Part: lid over a hole in a robot's forearm, 150 a year.

The hole is 22 mm across and opens into the hollow casting through a sloping land. Put the origin at the hole's centre, x up the slope, y across. The land is highest along y = 0 and falls away by 1.5° to both sides, as cast. Its edge is an arc of about 39 mm radius through x = -24 and y = ±36; up the slope it is straight to x = 32, where a hollow curve begins. Two M2.5 threads run through the 5.5 mm wall at x = 2, y = ±24.

There is no load beyond knocks. The lid is seen from the operator's side and wiped with disinfectant, and gel must not collect round it.

The land isn't flat, so a flat-bottomed lid would rock on its ridge. I print the lid in PA12 with an underside that has the same 1.5° fall to both sides, which costs nothing extra in a printed part, and paint it.

A printed face still won't touch a cast one all round, and a motor's drive board lies right behind the hole. Laid on dry, the lid would let gel and disinfectant into this joint. So I have it bedded in a 2 mm bead of silicone laid just inside its rim, and what squeezes out wiped off flush. The silicone is a neutral-curing one of the alkoxy type, since the common kind gives off acetic acid, which corrodes the board's copper, and the oxime from other neutral ones can do so too. For service a thin blade cuts the lid free, and it is bedded anew.

An oval of 40 × 68 mm covers the 22 mm hole and both threads and stays inside the land's curved edge. It stands 4 mm above the ridge, and a 3.7 mm radius round the top leaves gel an upright edge of only 0.3 mm to cling to on the ridge, and 1.2 mm at the lid's ends, where the land has fallen away.

Two M2.5x6 button screws hold it. Their 5.4 mm pockets leave about 1.9 mm under the heads, so some 4 mm of each screw is in the casting. The heads lie more than 1 mm below the top, where a cloth passes over them. It wouldn't clean them, though: the pockets are 2.7 mm deep, and gel would stay in them. So I have them filled flush with the same silicone once the screws are tight; it can be picked out again for service.

CAD program (CadQuery, mm):

```python
"""Step cover, drawn in the forearm's axes: the hole's centre is at (-20.4, 0, 228.8), and the brief's x rises from the program's x by 22 degrees toward z."""

import math
import cadquery as cq

CLEAR = {2: 2.4, 2.5: 2.9, 3: 3.4, 4: 4.5, 5: 5.5, 6: 6.6, 8: 9, 12: 13.5}
DRAFT = 1.5
STEP_SLANT, STEP_AT = 22, 237
STEP_COVER = (40, 68)
STEP_COVER_H = 4
STEP_SEAT = 1.3
STEP_HOLE_AT = -22
STEP_SCREWS = ((-20, 24), (-20, -24))


def sin(a):
    return math.sin(math.radians(a))


def cos(a):
    return math.cos(math.radians(a))


def tan(a):
    return math.tan(math.radians(a))


def scoop():
    """The forearm's step, with draft to both sides of the parting."""
    across = cq.Plane(origin=STEP.origin, xDir=STEP.yDir, normal=STEP.xDir)
    return (
        cq.Workplane(across)
        .polyline([(0, 0), (60, -60 * tan(DRAFT)), (-60, -60 * tan(DRAFT))])
        .close()
        .extrude(70, both=True)
    )


STEP = cq.Plane(
    origin=(0, 0, STEP_AT),
    xDir=(cos(STEP_SLANT), 0, sin(STEP_SLANT)),
    normal=(-sin(STEP_SLANT), 0, cos(STEP_SLANT)),
)

result = (
    cq.Workplane(STEP)
    .workplane(offset=-1)
    .center(STEP_HOLE_AT, 0)
    .ellipse(STEP_COVER[0] / 2, STEP_COVER[1] / 2)
    .extrude(STEP_COVER_H + 1)
    .faces(cq.DirectionMinMaxSelector(STEP.zDir, True))
    .edges()
    .fillet(STEP_COVER_H - 0.3)
    .cut(scoop())  # this underside is bedded in neutral-curing silicone
    .copyWorkplane(cq.Workplane(STEP).workplane(offset=STEP_COVER_H))
    .pushPoints(STEP_SCREWS)
    .cboreHole(CLEAR[2.5], 5.4, STEP_COVER_H - STEP_SEAT)  # filled flush with the same silicone over the screws
)
```
